- Holds a rover's camera mast upright on the frame.
- The frame member is a horizontal steel tube, 15.9 mm outside diameter with a 1.2 mm wall, running fore and aft. Its axis is the datum. A cross tube of the same diameter meets it from inboard at the same height, its axis 17.3 mm behind the mast's rear face.
- The mast is a 25.4 mm square T-slot profile that stands on top of the tube, 7.9 mm above the axis and centred over it. Its rear face is free, and its slot takes M6 nuts at any height.
- Worst load: someone pushes the mast's top with 50 N in any direction, 650 mm above the tube.
- The mast must come off with hand tools.
- Used outdoors; one needed a year.

A push on the mast gives about 33 N m at its foot, so I want a stiff lug on the tube and two screws well apart. The plate is laser-cut from 7.9 mm S355 and stands across the tube behind the mast. A 16 mm round cut in its lower edge saddles the tube for welding. Behind the plate's lower edge, 2 mm above the axis, 1.6 mm is left to the cross tube, and there the two welds run together. The plate is painted with the frame after welding.

It is 29.4 mm wide and reaches 94 mm above the tube's axis. Two 6.6 mm holes for M6 lie 22 and 72 mm above the tube. With 50 mm between them, the push loads the screws with up to 0.7 kN each.

Fore and aft is the weak way. At the lower hole 22.8 mm of width is left, a section modulus of 239 mm³. The moment there is 50 × 628 = 31 N m, so the stress is about 131 MPa, well below the steel's 355. Sideways the plate bends on edge and is far stronger. The upper corners are rounded by 6 mm.

CAD program (CadQuery, mm):

```python
"""Mast plate, drawn lying flat: the tube's axis is z through the origin, y is up, and the mast stands against the face at z = T8."""

import cadquery as cq

T8 = 7.94
CLEAR = {3: 3.4, 4: 4.5, 5: 5.5, 6: 6.6, 8: 9.0}
TUBE_D = 15.875
NOTCH_D = 16
TUBE_R = TUBE_D / 2
MAST_W = 25.4
MAST_BOLTS = (22, 72)

w, top = MAST_W / 2 + 2, TUBE_R + MAST_BOLTS[1] + 14
lug = (
    cq.Workplane("XY")
    .polyline([(-w, 2), (w, 2), (w, top), (-w, top)])
    .close()
    .extrude(T8)
    .edges("|Z").edges("<Y").fillet(1)
    .edges("|Z").edges(">Y").fillet(6)
    .faces(">Z").workplane(origin=(0, 0, T8))
    .hole(NOTCH_D)
    .pushPoints([(0, TUBE_R + h) for h in MAST_BOLTS])
    .hole(CLEAR[6])
)

result = lug
```
